We need the fixed half of a friction hinge for a manikin's elbows, knees and ankles. It sits in the side of the lower limb's barrel, a printed nylon wall 6 mm thick, and the upper limb's link turns on it.

Take the barrel's side as zero and count outward. The link's underside lies at 7 mm, with a 1 mm fibre washer, 27 mm across, beneath it. The link's bush has a 12 mm bore and its flange ends at 10 mm. From 10 to 11.5 mm comes a steel washer with a hexagonal hole, 10.6 mm across flats, which must not turn against your part. On that lies a disc spring that your part must not touch.

An M8 screw from outside presses the stack with 970 N. The hinge slips at 4.2 N m on this side, and none of that may unscrew the M8. The barrel's seat will be cut to suit, 0.4 mm larger. Expect sweat water. Yearly need: 72.

Stainless 303 suits a threaded, running part that gets wet, and it turns well. Friction face, journal and thread come from one set-up, so the face runs true to the pivot.

The fibre washer fills 1 of the 7 mm under the link, so a collar 6 mm high fills the rest. At 28 mm across it backs the whole 27 mm washer and rests on the barrel's side.

Behind it a 24 mm shank, 6 mm long, fills the nylon wall and is bonded there. Two flats, 21 mm apart, carry the torque even if the bond lets go.

The journal is 11.96 mm for the bush and ends 11.2 mm from the barrel, 0.3 short of the spring. Its last 1.9 mm is a hexagon, 10.4 mm across flats. That holds the keyed washer over 1.2 mm of its thickness, so the screw feels no turning. The M8 thread runs right through, 17.2 mm, and leaves 1.2 mm of wall under the hexagon's flats.

The part in build123d (millimetres):

```python
"""Hub. Bonded into a barrel, z = 0 on its friction face"""

from build123d import *

LINK_R = 14
LINK_T = 7
FIBRE_T, HUB_COLLAR, HUB_SHANK, HUB_D, HUB_FLATS = 1, 6, 6, 24, 21
HIGH = (Align.CENTER, Align.CENTER, Align.MAX)


def turned(*profile):
    """A body of revolution about Z from (radius, z) corners."""
    with BuildPart() as part:
        with BuildSketch(Plane.XZ):
            Polygon(*profile, align=None)
        revolve(axis=Axis.Z)
    return part.part


DOWN = (0, 0, -1)
CAP_DEPTH = 5
JOURNAL_R = 5.98
HEXAGON = 10.4
HEXAGON_L = 1.9
BUSH_FLANGE_T = 1
KEYED_T = 1.5
JOURNAL_OVER = BUSH_FLANGE_T + KEYED_T - 0.3  # from the seat of the bush to the journal's end, which stays clear of the spring
HUB_L, JOURNAL_L = HUB_COLLAR + HUB_SHANK, FIBRE_T + LINK_T - CAP_DEPTH + JOURNAL_OVER
HUB_PROFILE = [(4, -HUB_L), (HUB_D / 2 - 0.5, -HUB_L), (HUB_D / 2, 0.5 - HUB_L), (HUB_D / 2, -HUB_COLLAR), (LINK_R, -HUB_COLLAR), (LINK_R, 0),
               (JOURNAL_R, 0), (JOURNAL_R, JOURNAL_L - 0.3), (JOURNAL_R - 0.3, JOURNAL_L), (4, JOURNAL_L)]


def hexagon_in_ring(flats, outside):
    with BuildSketch() as outline:
        Circle(outside / 2)
        RegularPolygon(flats / 2, 6, major_radius=False, mode=Mode.SUBTRACT)
    return outline.sketch


with BuildPart() as hub:
    add(turned(*HUB_PROFILE))
    with Locations(*[(side * (HUB_FLATS / 2 + 5), 0, -HUB_COLLAR) for side in (1, -1)]):
        Box(10, HUB_D, HUB_SHANK, align=HIGH, mode=Mode.SUBTRACT)
    extrude(Pos(0, 0, JOURNAL_L) * hexagon_in_ring(HEXAGON, HUB_D), HEXAGON_L, dir=DOWN, mode=Mode.SUBTRACT)

result = hub.part
```
